A strapped battery and action camera, 0.41 kg together, ride on this part of a quadcopter and press on it with 31 N at full thrust. Below it stand spacers 5 mm across, tapped M3, at (±10, ±24.3), (±10.5, −67.2) and (±6.8, 64.7) mm from the centre, y toward the tail. Nothing may stand proud under the battery, which covers the middle four. A 19 mm wide tilting camera has its pivot 9.7 mm below the part, between y = −61 and −55; its corner swings 10.3 mm, and its 14 mm lens rises through the part's plane forward of about y = −56. Propeller discs of 65 mm radius turn about (±88.6, ±73.3). The mass limit is 10 g. The yearly need is 300, from a workshop that cannot cut carbon or glass sheet.

With a load of only 31 N, close to the four middle spacers, a 2 mm sheet is enough. Phenolic laminate keeps it under 10 g, which aluminium would not. It is routed from the bay side, then turned over and countersunk on a drill press.

The four middle holes are countersunk to 6.4 mm so the battery lies flat. That takes 1.6 mm of the 2 mm, and small ears keep 1.4 mm of material between each cone and the plate's edge. Toward the window ahead of them, the front two cones keep only 0.7 mm at the battery's face, which can chip, so these are countersunk slowly. Between the ears the plate is narrower, which keeps a strap from sliding past them. The four end holes are plain, since the battery does not reach them.

The camera's corner would strike the plate by 0.6 mm, so a relief 0.8 mm deep is cut there. An open notch, about 14 mm wide, lets the lens rise. Slanted windows beside a spine remove mass elsewhere.

The model, in CadQuery:

```python
"""Top plate. The battery lies on z = 0; the bay is at +z."""

import math
import cadquery as cq

MIDDLE_POST = (10, 24.3)
NOSE_POST = (10.5, -67.2)
TAIL_POST = (6.8, 64.7)
M3_CLEAR = 3.2
PLATE_T = 2
FANG = [(11, -78, 0.5), (15.4, -68.5, 18)]
TAIL_POINT = [(10, 66.8, 8), (6.8, 71, 0.6), (3.2, 65.7, 3)]
LENS_NOTCH = [(6.8, -55.3, 6), (7.2, -68.2, 8)]  # takes a lens of 14 at full tilt
TOP_HALF = [*LENS_NOTCH, *FANG, (12.4, -48, 110), (12.3, -31, 3), (14.6, -27.4, 5), (14.6, -21, 5),
            (12.1, -17.5, 3), (11.6, 17.5, 3), (14.6, 21, 5), (14.6, 27.4, 5), (11.4, 31, 3), (10.8, 60, 30), *TAIL_POINT]
SPINE_W = 3.8
WINDOW_FIRST, WINDOW_PITCH = 52.6, 9.65  # rear corner at the spine
WINDOW_W, WINDOW_WIDENS = 5.4, 0.3  # the first one, and more for each row
WINDOW_L, WINDOW_LENGTHENS = 6.3, 0.12
WINDOW_SLANT = 46
WINDOW_R = 0.8
BOTTOM_ROWS = (4, 5, 6, 7)
TOP_ROWS = (0, 1, 2, *BOTTOM_ROWS, 9, 10)
LAND_R = 3.9  # radius of laminate that a window leaves round a middle screw
HEAD_D, HEAD_RIM = 6, 0.2  # DIN 7991 M3, as are all the screws
SINK_D = HEAD_D + 2 * HEAD_RIM
RELIEF_W, RELIEF_R = 20, 0.8
TOP_RELIEF = (-64.4, -51, 0.8)


def pair(x, y):
    return [(x, y), (-x, y)]


def four(x, y):
    return [(x, y), (-x, y), (-x, -y), (x, -y)]


MIDDLE_POSTS = four(*MIDDLE_POST)
END_POSTS = pair(*NOSE_POST) + pair(*TAIL_POST)


def profile(corners):
    """A face through corners (x, y, radius)."""
    points = [c[:2] for c in corners]
    sketch = cq.Sketch().polygon([*points, points[0]])
    for x, y, radius in corners:
        if radius:
            sketch = sketch.reset().vertices(cq.selectors.NearestToPointSelector((x, y, 0))).fillet(radius)
    return sketch.reset()


def whole(half):
    """Both sides of a plate's outline."""
    return half + [(-x, y, r) for x, y, r in half[::-1] if x]


def windows(rows, screws):
    """The chevron windows of these rows, kept clear of the screws, with the round corners that a cutter leaves."""
    outlines = cq.Workplane("XY")
    for row in rows:
        x, y = SPINE_W / 2, WINDOW_FIRST - row * WINDOW_PITCH
        width, length = WINDOW_W + row * WINDOW_WIDENS, WINDOW_L + row * WINDOW_LENGTHENS
        rise = width * math.tan(math.radians(WINDOW_SLANT))
        outlines = outlines.polyline(
            [(x, y), (x, y - length), (x + width, y + rise - length), (x + width, y + rise)]
        ).close()
    lands = cq.Workplane("XY").pushPoints(screws).circle(LAND_R + WINDOW_R).extrude(PLATE_T)
    return (
        outlines.offset2D(-WINDOW_R)
        .extrude(PLATE_T)
        .cut(lands)
        .faces("<Z")
        .wires()
        .toPending()
        .offset2D(WINDOW_R)
        .extrude(PLATE_T, combine=False)
        .mirror("YZ", union=True)
    )


def relief(front, rear, depth):
    """A shallow pocket for the camera's corners, on a plate's bay side."""
    return (
        cq.Workplane("XY", origin=(0, (front + rear) / 2, PLATE_T - depth))
        .rect(RELIEF_W, rear - front)
        .extrude(depth)
        .edges("|Z")
        .fillet(RELIEF_R)
    )


plate = (
    cq.Workplane("XY")
    .placeSketch(profile(whole(TOP_HALF)))
    .extrude(PLATE_T)
    .cut(windows(TOP_ROWS, MIDDLE_POSTS))
    .cut(relief(*TOP_RELIEF))
    .copyWorkplane(cq.Workplane("XY", origin=(0, 0, PLATE_T)))
    .pushPoints(END_POSTS)
    .hole(M3_CLEAR)
)
# Flush screws under the battery
plate = (
    plate.faces("<Z")
    .workplane(origin=(0, 0, 0))
    .pushPoints(MIDDLE_POSTS)
    .cskHole(M3_CLEAR, SINK_D, 90)
)

result = plate
```
